A crossed-roller bearing carries the turning head of an antenna pointer, and its outer ring has to be clamped and sealed from above. Five a year, used in dusty labs.

Measure z up from the bearing's top face. The outer ring covers 100 to 120 mm diameter; the inner ring, inside 99.5 mm, turns with the head. The housing has a recess of 146 mm diameter, its floor at z = -0.2 and its rim at z = 8, with eight M4 threads on a 134 mm circle, first at 22.5 degrees. The head's neck, 92 mm across, passes through the middle and runs in a lip seal of 92 x 106 x 5 mm. The head's underside sweeps past at z = 9, so nothing may stand above the rim by more than half a millimetre. Overturning moment at the bearing is about 10 N m.

It is a ring with concentric steps, turned from 6061-T6 and drilled.

At 8 mm thick it ends flush with the housing's rim, 1 mm under the moving head. The outside is 0.08 mm smaller than the recess, so it centres the seal on the neck. The underside rests on the bearing's outer ring and stays 0.2 mm off the recess floor, which puts the screws' whole force on the bearing.

The lower bore is 102 mm. That clears the turning inner ring by more than 1 mm a side and leaves a lip 2.5 mm thick for the seal to sit on. Above it a 106 mm bore, 5.5 mm deep, takes the 5 mm seal.

The M4 heads are sunk in pockets 4.4 mm deep, below the surface, with 3.6 mm of metal left under them. Spread over eight screws, 10 N m is a light load.

The model, in FreeCAD:

```python
"""Bearing retainer."""

import math
import FreeCAD as App
import Part
from FreeCAD import Vector

clear = {3: 3.4, 4: 4.5, 5: 5.5, 6: 6.6, 8: 9.0, 12: 13.0}
lead_in = 0.5
slip = 0.04
retainer_d, retainer_t, retainer_pcd, retainer_lip_d, retainer_lip = 146, 8, 134, 102, 2.5
seal_d = 106


def cos(angle):
    return math.cos(math.radians(angle))


def sin(angle):
    return math.sin(math.radians(angle))


def turned(point, angle):
    return (point[0] * cos(angle) - point[1] * sin(angle), point[0] * sin(angle) + point[1] * cos(angle))


def circle_of(pcd, count, start=0):
    return [turned((pcd / 2, 0), start + 360 * k / count) for k in range(count)]


def disc(d, z0, z1, x=0, y=0):
    return Part.makeCylinder(d / 2, z1 - z0, Vector(x, y, z0))


def rims(piece, *wanted):
    """The circular edges about Z, each given by its diameter and height."""
    return [e for e in piece.Edges if isinstance(e.Curve, Part.Circle) for d, z in wanted
            if abs(2 * e.Curve.Radius - d) < 0.002 and (e.Curve.Center - Vector(0, 0, z)).Length < 0.002]


retainer_holes = circle_of(retainer_pcd, 8, 22.5)
retainer_head_d, retainer_head_h = 8, 4.4

retainer = disc(retainer_d - 2 * slip, 0, retainer_t)
retainer = retainer.cut(disc(retainer_lip_d, 0, retainer_t))
retainer = retainer.cut(disc(seal_d, retainer_lip, retainer_t))
retainer = retainer.makeChamfer(lead_in, rims(retainer, (retainer_d - 2 * slip, 0), (retainer_d - 2 * slip, retainer_t), (seal_d, retainer_t)))
for x, y in retainer_holes:
    retainer = retainer.cut(disc(clear[4], 0, retainer_t, x, y))
    retainer = retainer.cut(disc(retainer_head_d, retainer_t - retainer_head_h, retainer_t, x, y))

result = retainer
Part.show(result)
```
